Two upright copper bar ends, 15 mm wide and 70 mm apart between centres, belong to the same pole of a capacitor bank. This part joins them and takes the drive's supply lead midway between, on an M6 cable lug. The bar ends have M6 bolts, 26 mm above the plane on which the bars lie, and stop 10 mm above the bolt centres. A 2 mm thick bar of the opposite pole lies on the same plane and ends 5 mm short of the joint face; at least 5.5 mm of air must remain. One side carries up to 50 A and the other 40 A, in air at up to 60 °C. The customer's drives take 4,000 a year.

All three joints lie in one plane, so a flat strip is enough: ETP copper, 85 x 20 x 2 mm, pierced and cropped from strip of that width and then tinned. Having no bend, it fits either way round.

The length is 70 + 15 mm, so its ends finish flush with the outer edges of the bars. At 20 mm high it matches the tops of the bar ends and covers a 15 x 20 mm lap. Its lower edge is then 16 mm above the bars' plane, 14 mm higher than the top of the opposite pole's bar.

The middle hole is 6.4 mm for the lug's bolt. Beside it 13.6 x 2 = 27 mm² remains, and 50 A gives 1.8 A/mm². The outer holes are 6.6 mm, to take up small errors in the position of the bar ends.

The model, in OpenSCAD:

```openscad
// End link, drawn lying flat; in the bank it stands on edge, with y vertical.
// Origin: centre of the lug hole, on the face against the bar ends, 26 mm above the bars' plane.

$fn = 96;

row_pitch = 70;
copper_t = 2;
bar_w = 15;
link_w = 20;
link_l = row_pitch + bar_w;
m6_hole = 6.6;
lug_hole = 6.4;  // for a cable lug M6
eps = 0.01;

module hole(d) {
    translate([0, 0, -eps])
        cylinder(d = d, h = copper_t + 2 * eps);
}

difference() {
    translate([-link_l / 2, -link_w / 2, 0])
        cube([link_l, link_w, copper_t]);
    for (x = [-row_pitch / 2, row_pitch / 2])
        translate([x, 0, 0])
            hole(m6_hole);
    hole(lug_hole);
}
```
